- Job: hold a small loudspeaker down on the floor of a toy car, over its grille.
- Speaker: 28 mm across, 6.5 mm high, 6 g; its flat back is 16 mm across. A ring on the floor centres it.
- Two posts, 5.4 mm across, stand 18 mm either side of the speaker's centre. Their tops are level with its back, and each takes a 2.6 mm tapping screw.
- The speaker's leads leave 11 mm from its centre, square to the line of the posts.
- Load: in a fall of 0.85 m, stopped in about 5 mm, the speaker pushes with about 10 N.
- Inside the car's hull; damp at times.
- 60,000 a year.

Posts and speaker back are level, so a flat bar across all three is enough. It is 44 x 8 mm with round ends and 2 mm thick, moulded in ABS in a plain two-plate mould without slides.

The 10 N acts in the middle of a 36 mm span. That gives 10 x 36 / 4 = 90 N mm on a section of 8 x 2² / 6 = 5.3 mm³, or 17 MPa, less than half of what ABS bears. The holes are near the ends, where there is little bending.

Two 2.9 mm holes pass the screws. At 4 mm either side of the centre line, the bar stays well clear of the leads at 11 mm. It bears without preload, so if the speaker buzzes, a thin foam pad under the bar is the remedy.

The part in build123d (millimetres):

```python
"""Speaker clamp."""

import math
from build123d import *

PLAN = Plane.XY


def rect(u0, u1, v0, v1, r=0):
    return [(u0, v0, r), (u1, v0, r), (u1, v1, r), (u0, v1, r)]


def around(centre, width, height, r=0):
    return rect(centre[0] - width / 2, centre[0] + width / 2, centre[1] - height / 2, centre[1] + height / 2, r)


WALL = 2.0
CLEAR = 2.9
SPEAKER_SPAN = 36


def moved_in(points, inset):
    """The corners of an outline that lies inset inside the given one."""
    corners = [Vector(p[0], p[1]) for p in points]
    way = math.copysign(1, sum(a.cross(b).Z for a, b in zip(corners, corners[1:] + corners[:1])))
    moved = []
    for k, corner in enumerate(corners):
        a, b = (corner - corners[k - 1]).normalized(), (corners[(k + 1) % len(corners)] - corner).normalized()
        corner += Vector(0, 0, way).cross(a + b) * (inset / (1 + a.dot(b)))
        r = points[k][2] if len(points[k]) > 2 else 0
        moved.append((corner.X, corner.Y, max(r - inset * math.copysign(1, way * a.cross(b).Z), 0.6) if r and inset else r))
    return moved[::int(way)]


def outline(points, plane=PLAN, height=0, inset=0):
    """A sketch of straight lines and corner radii."""
    points, turns = moved_in(points, inset), []
    corners = [Vector(p[0], p[1]) for p in points]
    for k, corner in enumerate(corners):
        a, b = (corner - corners[k - 1]).normalized(), (corners[(k + 1) % len(corners)] - corner).normalized()
        r, half = points[k][2], math.radians(a.get_angle(b)) / 2
        turns.append((corner - a * r * math.tan(half), corner + (b - a).normalized() * (r / math.cos(half) - r), corner + b * r * math.tan(half)) if r else (corner,))
    edges = []
    for turn, following in zip(turns, turns[1:] + turns[:1]):
        edges += [Edge.make_three_point_arc(*turn)] if len(turn) > 1 else []
        edges += [Edge.make_line(turn[-1], following[0])] if (turn[-1] - following[0]).length > 1e-6 else []
    return Face(Wire(edges)).moved(plane.offset(height).location)


ORIGIN = (0, 0)

with BuildPart() as clamp:
    extrude(outline(around(ORIGIN, 8, SPEAKER_SPAN + 8, 4)), WALL)
    with GridLocations(0, SPEAKER_SPAN, 1, 2):
        Hole(CLEAR / 2)

result = clamp.part
```
